- Closes the back of a robot's cabinet and carries the emergency stop box.
- Datum: cabinet floor's top, and the centre line.
- Opening: 452 wide between the side panels, 458 high up to the worktop.
- Frame: 30 mm square steel tubes, which the panel lies against along all four edges.
- Frame threads: M5 at ±211, at heights 15, 229 and 443.
- Stop box: 70 x 110, centred 277 up. Two M4 screws enter it from behind, 42 above and below its centre. Its button is 257 up.
- Its cable passes through a grommet for a 12 mm hole, 384 up, made for 2 mm sheet.
- Load: a hand hits the button with about 100 N.
- Taken off for service by one person; hands touch the edges.
- 100 a year.

This is a flat cover, so it stays a flat sheet: 2 mm aluminium, laser cut and powder coated. It is light to lift off, and the grommet fits its thickness. At 451 x 457 mm it leaves 0.5 mm on every side. Its six screw holes are 6 mm for M5, which takes up errors in the welded frame.

The stop box needs two 4.5 mm holes on the centre line, at 235 and 319 mm, and the cable a 12 mm hole above them.

The price of a plain sheet is that it gives. With 100 N near its middle, a plate held along four edges bows about 0.0116 x 100 x 422² / 51,000 = 4 mm. The button should still trip, but this wants a trial. The edges are broken 0.3 mm on both sides, for hands and so that the powder covers them.

CAD program (build123d, mm):

```python
"""Rear panel."""

from build123d import *

CLEAR = {3: 3.4, 4: 4.5, 5: 5.5, 6: 6.6, 8: 9, 10: 11, 12: 13}
THIN_EDGE = 0.3
BASE_H = 352
SHELL_WALL = 3
POST_TOP = BASE_H - SHELL_WALL
BUSH_H = 4
CABINET_W = 456
PANEL = 2
TOP_Z = 825
WORKTOP = 6
FLOOR_Z = POST_TOP + BUSH_H
FLOOR = 8
TUBE = 30
FRAME_W = CABINET_W - 2 * PANEL
FRAME_Z = FLOOR_Z + FLOOR
FRAME_TOP = TOP_Z - WORKTOP
FRAME_Y = (FRAME_W - TUBE) / 2
FRAME_H = FRAME_TOP - FRAME_Z
PANEL_ROWS = (TUBE / 2, FRAME_H / 2, FRAME_H - TUBE / 2)
END_SCREWS = [(y, z) for y in (-FRAME_Y, FRAME_Y) for z in PANEL_ROWS]
STOP_BOX_Z = 638
STOP_SCREWS = [(0, -42), (0, 42)]
STOP_CABLE_Z = 745
UNDER = (Align.CENTER, Align.CENTER, Align.MAX)


def holes(places, diameter, depth):
    """Holes that go down from their places."""
    with Locations(*places):
        Cylinder(diameter / 2, depth, align=UNDER, mode=Mode.SUBTRACT)


def rim_edges(plate, face):
    """The outline of a flat piece's underside (0) or top (-1)."""
    return plate.faces().sort_by(Axis.Z)[face].outer_wire().edges()


def panel(width, screws):
    """y = 0 is the cabinet's floor."""
    with BuildPart() as sheet:
        with BuildSketch():
            with Locations((0, FRAME_H / 2)):
                RectangleRounded(width, FRAME_H - 1, 1.5)
            with Locations(*screws):
                Circle(3, mode=Mode.SUBTRACT)
        extrude(amount=PANEL)
        chamfer(rim_edges(sheet, 0) + rim_edges(sheet, -1), THIN_EDGE)
    return sheet.part


with BuildPart() as sheet:
    add(panel(FRAME_W - 1, END_SCREWS))
    holes([(y, STOP_BOX_Z - FRAME_Z + z, PANEL) for y, z in STOP_SCREWS], CLEAR[4], PANEL)
    holes([(0, STOP_CABLE_Z - FRAME_Z, PANEL)], 12, PANEL)

result = sheet.part
```
